This is the body of a disposable 2 mL sample tube. Heights are from the bench it stands on.

- Hold 2 mL of watery sample, visible from outside. Its ice (2.18 mL) must stay below the cap's plug, which ends at 42.3 mm.
- Keep the last 10 µL at least 1 mm deep.
- Seal against a soft washer at 44 mm, covering Ø8.3 to Ø10.1 mm and pressing with 25 N.
- Clear the plug, Ø8.3 mm at most.
- Take the cap's thread: right hand, one start, 2 mm pitch, half-round ridge, root Ø11.3 mm, crests Ø10.5 mm, from 41.0 mm up when closed. The closed cap's edge is at 39.2 mm and must touch nothing.
- Hang in holes of Ø11.0 to 11.6 mm, at least 40 mm deep, carrying 420 N along the axis and 4.5 MPa of liquid pressure at the floor.
- Survive -196 °C vapour, 121 °C, 25 kGy gamma, ethanol and bleach.
- 5 million a year.

Sample, heat and wiping point to translucent medical polypropylene, in a gamma-stable grade. At 5 million a year it is injection moulded, gated at the cone's tip so that the melt rises evenly round the core.

A 90° cone with a 1.5 mm tip radius keeps 10 µL 1.5 mm deep. The wall continues below it as a hollow skirt to stand on, which avoids a thick foot that would sink. The gate pad stops 0.2 mm above the bench.

Barrel and bore share 0.25° of draft, so the wall stays 0.88 mm; the cone has 1.1 mm for the liquid's pressure. The barrel is Ø10.4 mm at most and its bead Ø10.8 mm, so both pass the smallest hole.

The Ø12.7 mm collar bears on 21 mm² of the widest hole: 420 / 21 = 20 MPa. Its top is at 38.4 mm, 0.8 mm below the cap.

The rim is flat from Ø8.9 to Ø9.9 mm, wholly under the washer. The neck is a plain Ø11.3 mm, on which the thread is called up.

CAD program (build123d, mm):

```python
"""Tube."""

from math import radians, sin, tan
from build123d import *

EDGE_R = 0.2
DIMPLE_D, DIMPLE_H = 1, 0.3
TUBE_H = 44
BARREL_D = 10.4  # under the collar
DRAFT = 0.25  # of barrel and bore alike, in polished steel, so that the wall is even
COLLAR_D, COLLAR_Z, COLLAR_H = 12.7, 37, 1.4
BEAD_D, BEAD_Z, BEAD_R = 10.8, 35.4, 0.5
MOUTH_D = 8.7  # 2 mL stands clear of the plug and has room to freeze
MOUTH_LEAD = 0.1  # no more, to leave the sealing face whole
RIM_D, NOSE_H = 9.9, 0.5  # flat sealing face on a short nose, which widens to the thread's root and centres the cap
CONE_ANGLE, CONE_R = 45, 1.5  # the floor's half angle, and its blends at the tip and into the bore
FLOOR = 1.1  # the cone's wall, thicker than the barrel's: the spin presses most here
PAD_D, PAD_Z = 2, 0.2  # gate pad on the cone's tip, clear of the bench
SKIRT_D, SKIRT_DRAFT, ROOT_R = 8.4, 2, 0.3  # inside of the skirt
THREAD_D = 11.3
THREAD_DEPTH, THREAD_PLAY = 0.4, 0.2  # shallow, to spare the rim and the washer's seat
FOOT_D = BARREL_D - 2 * COLLAR_Z * tan(radians(DRAFT))
COLLAR_TOP = COLLAR_Z + COLLAR_H
TIP_Z = PAD_Z + DIMPLE_H
ROOT_D = THREAD_D - THREAD_PLAY - 2 * THREAD_DEPTH  # of the neck; the cap's crests are THREAD_PLAY wider
THREAD_TOP = TUBE_H - NOSE_H


def corners(sketch, *points):
    """The sketch's corners nearest to the given (radius, height) points."""
    return [sketch.vertices().sort_by_distance(p)[0] for p in points]


def both_sides(points):
    """A half section and its mirror image across the axis."""
    return [*points, *[(-r, z) for r, z in reversed(points) if r]]


cone, taper, draft = radians(CONE_ANGLE), radians(DRAFT), radians(SKIRT_DRAFT)
centre_z = TIP_Z + FLOOR + CONE_R  # of the round tip
inner_apex = (0, centre_z - CONE_R / sin(cone))
outer_apex = (0, centre_z - (CONE_R + FLOOR) / sin(cone))
bore_z = (MOUTH_D / 2 - TUBE_H * tan(taper) + inner_apex[1] * tan(cone)) / (tan(cone) - tan(taper))
bore_end = (MOUTH_D / 2 - (TUBE_H - bore_z) * tan(taper), bore_z)  # where cone and bore meet
root_z = (SKIRT_D / 2 + outer_apex[1] * tan(cone)) / (tan(cone) + tan(draft))
root = (SKIRT_D / 2 - root_z * tan(draft), root_z)  # where cone and skirt meet
with BuildPart() as tube:
    # Barrel, collar, neck and bead
    with BuildSketch(Plane.XZ) as outside:
        Polygon((0, 0), (FOOT_D / 2, 0), (BARREL_D / 2, COLLAR_Z), (COLLAR_D / 2, COLLAR_Z), (COLLAR_D / 2, COLLAR_TOP),
                (THREAD_D / 2, COLLAR_TOP), (THREAD_D / 2, THREAD_TOP), (ROOT_D / 2, THREAD_TOP), (RIM_D / 2, TUBE_H), (0, TUBE_H),
                align=None)
        # Round the foot and the collar; its lower edge stays square, to bear on the rotor with its whole width
        fillet(corners(outside, (FOOT_D / 2, 0), (BARREL_D / 2, COLLAR_Z), (COLLAR_D / 2, COLLAR_TOP), (THREAD_D / 2, COLLAR_TOP)), EDGE_R)
        with Locations((BEAD_D / 2 - BEAD_R, BEAD_Z)):
            Circle(BEAD_R)
    revolve(axis=Axis.Z)
    # Bore and conical floor
    with BuildSketch(Plane.XZ) as bore:
        Polygon(*both_sides([inner_apex, bore_end, (MOUTH_D / 2, TUBE_H - MOUTH_LEAD), (MOUTH_D / 2 + MOUTH_LEAD, TUBE_H)]), align=None)
        fillet(corners(bore, inner_apex, bore_end), CONE_R)
        split(bisect_by=Plane.YZ)
    revolve(axis=Axis.Z, mode=Mode.SUBTRACT)
    # Hollow between cone and skirt, open underneath
    with BuildSketch(Plane.XZ) as hollow:
        Polygon(*both_sides([outer_apex, root, (SKIRT_D / 2, 0), (SKIRT_D / 2, -1)])[::-1], align=None)
        fillet(corners(hollow, outer_apex), CONE_R + FLOOR)
        fillet(corners(hollow, root), ROOT_R)
        split(bisect_by=Plane.YZ)
    revolve(axis=Axis.Z, mode=Mode.SUBTRACT)
    # Gate pad and its dimple
    with BuildSketch(Plane.XZ):
        Polygon((0, TIP_Z), (DIMPLE_D / 2, PAD_Z), (PAD_D / 2, PAD_Z), (PAD_D / 2, TIP_Z + FLOOR / 2), (0, TIP_Z + FLOOR / 2), align=None)
    revolve(axis=Axis.Z)

result = tube.part
```
